In the first reduction stage of a robot joint, each planet gear turns on a ball bearing of 4 mm bore and 4 mm width, with a 0.2 mm washer at either side, and this part is its axle. It joins two flat steel plates, 2 mm and 1 mm thick, whose holes will be reamed to suit; it must hold them apart so that bearing and washers keep 0.1 mm of end play, and may not stand beyond their outer faces. The 2 mm plate, the carrier, alone passes the torque on; the 1 mm plate is a ring that only the three pins hold. The planet loads it with 169 N across the axis at peak, in grease, and 4,500 are needed a year.

Bearing, washers and play add up to 4 + 0.4 + 0.1 = 4.5 mm, so that is the length between two shoulders. The plates press against those shoulders, and the end play comes from one ground length, with no washers to select.

The middle is 3.99 mm, so the bearing slides on. Both ends step down to 3.52 mm, 0.02 mm tight in 3.5 mm reamed holes, and are 2 and 1 mm long to end flush with the plates. Chamfers lead them in.

Strength is not the limit. The ring turns with the pins as they bend and props none of them, so each overhangs from the carrier: at most 169 x 4.5/2 = 380 N mm, which on the 3.52 mm seat is about 89 MPa. Even trebled by the sharp corner at the shoulder, that is 267 MPa, against a yield point of about 900. Quenched and tempered 42CrMo4 bar is turned, then journal, seats and shoulders are ground as one profile, which keeps them concentric.

The part in OpenSCAD (millimetres):

```openscad
// First pin. Its shoulders hold carrier and ring apart, and so set the planet's end play

$fn = 96;

LEAD_IN = 0.3;
LIGHT_PRESS = 0.02;
BEARING_SLIP = 0.01;
PLANET1_W = 4;
PIN_D = 4;
PIN1_D = PIN_D - BEARING_SLIP;  // g6, so the inner ring slides on; both ends are stepped down
PIN1_SEAT_D = 3.5;
WASHER_T = 0.2;
END_PLAY = 0.1;
PLANET_FLOAT = WASHER_T + END_PLAY / 2;
CARRIER_Z = 39;
CARRIER_T = 2;
CARRIER_RING_T = 1;
PLANET1_Z = CARRIER_Z - PLANET_FLOAT - PLANET1_W;
CARRIER_RING_Z = PLANET1_Z - PLANET_FLOAT - CARRIER_RING_T;

RING_CHAMFER = 0.15;
SEAT_R = (PIN1_SEAT_D + LIGHT_PRESS) / 2;
PIN1 = [
    [0, CARRIER_RING_Z],
    [SEAT_R - RING_CHAMFER, CARRIER_RING_Z],
    [SEAT_R, CARRIER_RING_Z + RING_CHAMFER],
    [SEAT_R, CARRIER_RING_Z + CARRIER_RING_T],
    [PIN1_D / 2, CARRIER_RING_Z + CARRIER_RING_T],
    [PIN1_D / 2, CARRIER_Z],
    [SEAT_R, CARRIER_Z],
    [SEAT_R, CARRIER_Z + CARRIER_T - LEAD_IN],
    [SEAT_R - LEAD_IN, CARRIER_Z + CARRIER_T],
    [0, CARRIER_Z + CARRIER_T]
];

// Half section of a turned piece, with its low end at zero
module section(corners) {
    origin = min([for (corner = corners) corner[1]]);
    polygon([for (corner = corners) [corner[0], corner[1] - origin]]);
}

module pin() {
    rotate_extrude() section(PIN1);
}

pin();
```
